- Carries a 600 g battery, 165 x 50 x 37 mm, in the nose of a belly-landing drone. The battery can be shifted lengthwise to trim the balance.
- Datum: front face of the rear bulkhead. The front bulkhead's rear face is at 197 mm.
- Both bulkheads are 3 mm thick, each with two slots of 10.4 x 2.4 mm, 12 mm either side of the centreline.
- Foam saddles support it from below at 73.5 and 123.5 mm, each 10 mm long, from 6 mm off the centreline outward.
- Two straps, 16 mm wide, go round battery and tray at 58.5 and 138.5 mm.
- A hook-and-loop pad, 40 mm wide and 2 mm thick, is stuck on the tray from 38.5 to 158.5 mm and keeps the battery from sliding.
- The pod leaves about 42 mm to each side at the rear, 33 at 150 mm and 23 at the front.
- Load: 24 N in a 4 g pull-out, more for a moment at touchdown.
- Dust and dew; 500 needed yearly.

With saddles underneath, the tray spans only short distances, so 2 mm plywood is enough for the 24 N. It is laser-cut and varnished. Tabs 10 mm wide and 3 mm long enter both bulkheads and fix its height while the glue sets.

The tray is 64 mm wide over most of its length, and narrows to 44 mm at the front, where the pod closes in. It fills the whole 197 mm between the bulkheads, so the battery can move by 32 mm and stay supported.

Each strap passes through a pair of slots directly beside the battery, 2.5 mm wide and 18 mm long. There the strap pulls straight down and cannot slide along the tray. The slots lie outside the saddles' places, so the straps can pass under the tray. Two windows near the ends, 44 x 26 and 26 x 26 mm, let a finger in to thread them, and save weight where neither strap nor saddle needs wood.

The model, in build123d:

```python
"""Battery tray.

y runs forward from the drone's wing joiner: the datum, the rear bulkhead's front face, is at y = 240.
MIDDLE_BULKHEAD_Y is that bulkhead's rear face. z = 0 is the tray's underside.
"""

from build123d import *

CUT = Mode.SUBTRACT
PLY, THIN_PLY = 3, 2
FRONT_BULKHEAD_Y = 437
MIDDLE_BULKHEAD_Y = 237
TAB_W = 10
BATTERY = (50, 165, 37)
BATTERY_Y = (MIDDLE_BULKHEAD_Y + PLY + FRONT_BULKHEAD_Y) / 2  # 16 of travel each way trims the balance from 28 to 31 % of the mean chord
STRAP_Y = (BATTERY_Y - 40, BATTERY_Y + 40)
STRAP_W = 16


def block(x, y, z, mode=Mode.ADD):
    """A box between two limits on each axis."""
    with Locations(tuple((a + b) / 2 for a, b in (x, y, z))):
        Box(*(abs(b - a) for a, b in (x, y, z)), mode=mode)


def about(middle, size):
    return middle - size / 2, middle + size / 2


def prism(points, plane, span, mode=Mode.ADD):
    """A polygon on a plane, extruded between two distances from it."""
    with BuildSketch(plane.offset(span[0])) as outline:
        with BuildLine():
            Polyline(*points, close=True)
        make_face()
    extrude(outline.sketch, span[1] - span[0], dir=plane.z_dir, mode=mode)


BATTERY_TABS = (-12, 12)


def windows(*rows):
    """Finger and lightening holes: x, y, width, height."""
    with BuildSketch() as holes:
        for x, y, width, height in rows:
            with Locations((x, y)):
                RectangleRounded(width, height, min(width, height, 16) / 2 - 0.5)
    extrude(holes.sketch, PLY, mode=CUT)


def tray(side, tabs):
    """A tray between two bulkheads, from the points of its right edge, with two tabs at each end."""
    prism([*side, *[(-x, y) for x, y in side[::-1]]], Plane.XY, (0, THIN_PLY))
    for x in tabs:
        block(about(x, TAB_W), (side[0][1] - PLY, side[-1][1] + PLY), (0, THIN_PLY))


with BuildPart() as part:
    tray([(32, MIDDLE_BULKHEAD_Y + PLY), (32, STRAP_Y[1] + 12), (22, FRONT_BULKHEAD_Y)], BATTERY_TABS)
    for y in STRAP_Y:
        for side in (1, -1):
            block((side * BATTERY[0] / 2, side * (BATTERY[0] / 2 + 2.5)), about(y, STRAP_W + 2), (0, THIN_PLY), CUT)
    windows((0, 260, 44, 26), (0, 415, 26, 26))

result = part.part
```
